- Seat on a vehicle's frame for one post of a removable upper cage, which comes off when the engine is lifted out.
- Underneath: the flat top of a closed steel tube, 50.8 mm wide, with 7.94 mm wall and corners rounded by 9.5 mm. The tube ends 25.4 mm outboard of the post's axis.
- On top: the post's foot plate, 9.53 mm thick, as wide as the tube. It has two 11 mm holes, 52 and 88 mm inboard of the post's axis, on the tube's centre line.
- M10 × 20 bolts come down through these holes. Nobody can reach inside the tube.
- Loads on each seat: 1.7 kN down, 0.7 kN sideways, 1 kN up.
- Wet and muddy; 48 a year.

An M10 bolt wants about 10 mm of thread, and the tube's wall offers only 7.94. As no nut can be held inside, the seat itself has to be the nut: a plate welded onto the tube, with two threaded holes.

The bolts reach 20 − 9.53 = 10.5 mm below the foot. A plate of 12.7 mm takes all of that as thread and leaves 2 mm under the bolt's tip, so it never bottoms on the tube.

The outline is 131.4 by 50.8 mm. It is flush with the tube's end and runs 18 mm past the inner hole. The plate is as wide as the tube, so its edges hang over the tube's rounded corners and form a natural groove for the weld. The loads are small for two M10 bolts, and mild steel S235 cuts and welds easily. Laser cutting gives outline and holes in one pass, the holes at 8.5 mm; they are then tapped M10. The model shows them at the thread's full 10 mm: cut to that size, they would leave the tap no metal.

The model, in FreeCAD:

```python
"""Cage pad."""

import FreeCAD as App
import Part
from FreeCAD import Vector

HEAVY = 12.7
TUBE = 50.8
TUBE_CORNER = 9.5
HALF = TUBE / 2

PAD_HOLES, PAD_X = [(-52, 0), (-88, 0)], -106
t = HEAVY
hole = 10

plate = Part.makeBox(HALF - PAD_X, TUBE, t, Vector(PAD_X, -HALF, 0))
corners = [e for e in plate.Edges if e.BoundBox.ZLength > t / 2]
plate = plate.makeFillet(TUBE_CORNER, corners)

for x, y in PAD_HOLES:
    plate = plate.cut(Part.makeCylinder(hole / 2, t + 2, Vector(x, y, -1)))

result = plate
Part.show(result)
```
